Design the funnel that leads roasted beans into the burrs of a hand coffee mill.

Heights are measured down from the underside of the mill's top plate, on the upright axis.

- Top plate: 65 mm mouth, with a flat 85 mm across underneath for welding. Five 2 mm rivets pass through: on radius 38.3 at 0°, 60°, 120° and 180°, and at (36.0, -13.0).
- Cross-member: a 33 mm hole, upper face at 26.9 mm.
- Grinding ring: top face at 28.4 mm, throat 25.6 mm across.
- A 6 mm spindle turns on the axis.

The funnel should hold at least 40 mL. It must put no load on the ring or cross-member, because they move slightly when tightened. Beans load it from inside, and the rivets pull on its flange. It touches food, and is painted together with the box. Yearly need: 50,000.

Beans must slide down by themselves, so the wall stands at 57° to the horizontal, narrowing from 66 mm to 31 mm outside. The space inside is about π x 27/3 x (32.3² + 32.3 x 14.8 + 14.8²) = 49 mL.

The funnel hangs only from its 84.6 mm flange, which fits the flat under the top plate and carries the five rivet holes. The foot ends 27.7 mm down, 0.7 mm above the ring, with about 0.4 mm of room all round in the cross-member's hole. So it carries nothing. The 28 mm outlet stays 1.2 mm outside the throat all round, so a slightly off-centre funnel does not cover it.

I draw it from 0.6 mm DC01 in three steps, then trim it and pierce the outlet and rivet holes. The flange gives the tool something to hold. The corners have 2.4 mm radii on the outside face, and leave no sharp ledge for oily dust.

CAD program (CadQuery, mm):

```python
"""Hopper."""

from math import atan2, cos, radians, sin, sqrt, tan
import cadquery as cq


def polar(radius, angle):
    return radius * cos(radians(angle)), radius * sin(radians(angle))


SHEET = 0.6
SEAT_Z = 103
FLANGE_D = 83
SPLIT_Y = -9.5
SPLIT_GAP = 0.3
RIVET_HOLE = 2.1
RIVET_R = 38.3
RIVET_AT = [polar(RIVET_R, a) for a in range(0, 181, 60)]
PIVOT_EYE = FLANGE_D / 2 - RIVET_R
PIVOT_Y = SPLIT_Y - SPLIT_GAP - PIVOT_EYE
PIVOT_AT = (sqrt(RIVET_R**2 - PIVOT_Y**2), PIVOT_Y)
RING_Z = 58
RING_H = 16
BRIDGE_Z = RING_Z + RING_H
HOPPER_FLANGE_D, HOPPER_D, HOPPER_FOOT_D, OUTLET_D, HOPPER_R, HOPPER_PLAY = 84.6, 66, 31, 28, 2.4, 0.7
HOPPER_Z = BRIDGE_Z + HOPPER_PLAY
HOPPER_H = SEAT_Z - SHEET - HOPPER_Z


def hopper_pressing():
    """The funnel, standing on its outlet."""
    lip = HOPPER_H - SHEET
    rim, top, foot, outlet = HOPPER_FLANGE_D / 2, HOPPER_D / 2, HOPPER_FOOT_D / 2, OUTLET_D / 2
    slope = atan2(lip, top - foot)
    bend = HOPPER_R * tan(slope / 2)  # from a corner to where its bend starts
    dx, dz = bend * cos(slope), bend * sin(slope)
    tx, tz = -SHEET * sin(slope), SHEET * cos(slope)  # across the sheet of the cone
    return (
        cq.Workplane("XZ")
        .moveTo(rim, lip)
        .lineTo(top + bend, lip)
        .tangentArcPoint((top - dx, lip - dz), relative=False)
        .lineTo(foot + dx, dz)
        .tangentArcPoint((foot - bend, 0), relative=False)
        .lineTo(outlet, 0)
        .lineTo(outlet, SHEET)
        .lineTo(foot - bend, SHEET)
        .tangentArcPoint((foot + dx + tx, dz + tz), relative=False)
        .lineTo(top - dx + tx, lip - dz + tz)
        .tangentArcPoint((top + bend, HOPPER_H), relative=False)
        .lineTo(rim, HOPPER_H)
        .close()
        .revolve(360, (0, 0, 0), (0, 1, 0))
    )


holes = (
    cq.Workplane("XY")
    .pushPoints(RIVET_AT + [PIVOT_AT])
    .circle(RIVET_HOLE / 2)
    .extrude(HOPPER_H + SHEET)
)

result = hopper_pressing().cut(holes)
```
